- Left-handed, three-bladed propeller for a small ducted thruster; a right-handed partner cancels its torque.
- Shaft: 8 mm, with an M4 thread in its end. A 3 x 16 mm cross pin sits 13 mm from that end. The motor's nose begins 18 mm from it.
- Duct: 90 mm bore, from 31 mm behind the shaft's end to 14 mm beyond it.
- Duty: up to 3,000 rpm in either direction, 0.55 N m peak, 35 N of thrust.
- Liquids: petrol to diesel, and water.
- Tooling money is very short.
- Number: 48 a year.

Twisted blades at 48 a year, with no money for a mould, point to powder printing. PA12 withstands fuel and needs no draft.

The pitch is 85 mm. The blades are 4 mm thick at the root and 2 mm near the tip, and widest, 28.6 mm, at 32 mm radius. Their tips run about 1.4 mm inside the duct. Each blade carries 12 N; at the hub that gives 12 × 18 / 43 mm³ = 5 MPa.

The hub is 26 mm across with an 8.3 mm bore, and starts 2 mm clear of the motor's nose. A slot in its face, 3.3 mm wide, drops over the cross pin, which drives it both ways. At 0.55 N m each side of the slot bears 45 N on about 11.5 mm², or 4 MPa. The M4 screw passes a 6 mm end wall and only keeps the propeller on, so it never carries torque.

CAD program (CadQuery, mm):

```python
"""Left propeller. z runs along the shaft toward the motor, and the shaft's end lies at z = -48."""

from math import atan2, degrees, radians
import cadquery as cq

CLEAR = {3: 3.4, 4: 4.5, 5: 5.5, 6: 6.6, 8: 9, 10: 11, 12: 13}
SEAL_Z, DRIVE_PIN_Z, SHAFT_END = -30, -35, -48
PROP_R, PROP_Z, PROP_PITCH, PROP_CHORD, BLADES = 44, -42, 85, 26, 3  # pitched for the lightest liquid; in denser ones they turn slower

profile = [
    (CLEAR[4] / 2, SHAFT_END),
    (4.15, SHAFT_END),
    (4.15, SEAL_Z - 2),
    (13, SEAL_Z - 2),
    (12, SHAFT_END - 2),
    (7, SHAFT_END - 6),
    (CLEAR[4] / 2, SHAFT_END - 6),
]
part = (
    cq.Workplane("XZ")
    .polyline(profile)
    .close()
    .revolve(360, (0, 0, 0), (0, 1, 0))
    .edges(cq.selectors.RadiusNthSelector(-2))
    .fillet(6)
)

sections = []
for r, chord, thick in [(9, 0.6, 4), (20, 0.95, 3.2), (32, 1.1, 2.5), (PROP_R - 1.5, 0.8, 2)]:
    angle = -degrees(atan2(PROP_PITCH, radians(360) * r))
    section = cq.Workplane("YZ", origin=(r, 0, PROP_Z - 0.5)).slot2D(chord * PROP_CHORD, thick, angle)
    sections.append(section.val())
blade = cq.Workplane(obj=cq.Solid.makeLoft(sections))

for k in range(BLADES):
    part = part.union(blade.rotate((0, 0, 0), (0, 0, 1), k * 360 / BLADES))

drive_slot = cq.Workplane(origin=(0, 0, DRIVE_PIN_Z - 1.8)).box(17, 3.3, 6, centered=(True, True, False))

result = part.cut(drive_slot)
```
